In a toy crane's hand winch this piece winds 1.2 m of 0.8 mm cord; 20,000 are made a year. All positions run backwards from the flat face of a pulley, which is the cord's front cheek. The 4 mm shaft has a hexagon, 5 mm across flats, from 0.5 to 4 mm. A brake spring, 6.8 mm across and 6 mm long as fitted, must be seated at 23 mm and presses on a washer, 9 mm across, at 29 mm. A push on the crank has to end on that washer. The cord pulls up to 3 N, and the hexagon passes up to 19 N mm. Around the shaft a radius of 14 mm is free up to 23 mm, except 7.5 mm over the first 8 mm; beyond 23 mm it is 6.5 mm.

One acetal moulding joins core, rear cheek and spring housing. The core is 8 mm thick and 17 mm long. Two layers of cord bring it to a radius of about 5.5 mm, inside the 7.5 mm that is free.

A hexagonal socket, 5.1 mm across flats and 4 mm deep, slips onto the shaft by hand. Its floor rests on the hexagon, and the spring keeps it there. The hub behind the cheek is 10 mm across, with a 7.2 mm pocket that seats the spring at 23 mm. The hub ends 0.3 mm before the washer, so it stops a push on the crank.

The cheek is 22 mm across and 2 mm thick, with a 1.5 mm hole for the cord's knotted end. It also carries 20 crown teeth, which the winch doesn't use. Bore, socket and pocket are tapered so that two mould pins can draw.

The part in build123d (millimetres):

```python
"""Winch drum. Core, crown gear and hub in one; the gear's plain face on z = 0 is the rear cheek. +Z points backwards, and the pulley's flat face is at z = -17. The brake's spring lies in the hub, and holds the core's socket on the shaft's hexagon."""

from math import radians, tan
from build123d import *

PLATE = 0.8
CHANNEL_W = 41
RUNNING_BORE = 4.2
DRAFT = 1
CORE_D, CORE_LENGTH, CORE_DRAFT = 8, 17, 0.5  # under the cord
CROWN_D, CROWN_T, CROWN_TEETH, TOOTH_H, TOOTH_L, TOOTH_W = 22, 2, 20, 3, 2.5, 2
DRUM_HUB_D, SPRING_POCKET_D = 10, 7.2
SOCKET_AF = 5.1
SOCKET_DEPTH = 4
ANCHOR_D = 1.5
ANCHOR_AT = 7
SPRING_FITTED = 6
HUB_GAP = 0.3  # a push on the crank ends with the drum's hub on the washer
WASHER_T = 0.8
WALL_Y = CHANNEL_W / 2
BEARING_Y = WALL_Y + PLATE
CROWN_Y = 8.5
WASHER_Y = BEARING_Y - WASHER_T
SPRING_Y = WASHER_Y - SPRING_FITTED

lean, core_lean = tan(radians(DRAFT)), tan(radians(CORE_DRAFT))
hub_end, seat, bore = WASHER_Y - HUB_GAP - CROWN_Y, SPRING_Y - CROWN_Y, RUNNING_BORE / 2
with BuildPart() as drum:
    with BuildSketch(Plane.XZ) as section:
        Polygon((bore + CORE_LENGTH * core_lean, -CORE_LENGTH), (CORE_D / 2 - CORE_LENGTH * core_lean, -CORE_LENGTH), (CORE_D / 2, 0), (CROWN_D / 2, 0), (CROWN_D / 2 - CROWN_T * lean, CROWN_T),
                (DRUM_HUB_D / 2, CROWN_T), (DRUM_HUB_D / 2 - (hub_end - CROWN_T) * lean, hub_end), (SPRING_POCKET_D / 2 + (hub_end - seat) * lean, hub_end), (SPRING_POCKET_D / 2, seat),
                (bore + seat * lean, seat), (bore, 0), align=None)
        fillet(section.vertices().sort_by_distance((DRUM_HUB_D / 2, CROWN_T, 0))[0], 0.5)
    revolve(axis=Axis.Z)
    with BuildSketch(Plane.XY.offset(SOCKET_DEPTH - CORE_LENGTH)):
        RegularPolygon(SOCKET_AF / 2, 6, major_radius=False)
    extrude(amount=-SOCKET_DEPTH, taper=-CORE_DRAFT, mode=Mode.SUBTRACT)
    with BuildPart(mode=Mode.PRIVATE) as tooth:
        for height, length, width in ((0, TOOTH_L, TOOTH_W), (0.55 * TOOTH_H, TOOTH_L - 0.2, 0.8 * TOOTH_W), (TOOTH_H, TOOTH_L - 0.6, 0.4 * TOOTH_W)):
            with BuildSketch(Plane.XY.offset(height)):
                Rectangle(length, width)
        loft()
    with Locations((0, 0, CROWN_T)), PolarLocations((CROWN_D - TOOTH_L) / 2 - 0.1, CROWN_TEETH):
        add(tooth.part)
    with Locations((-ANCHOR_AT, 0)):
        Hole(ANCHOR_D / 2)

result = drum.part
```
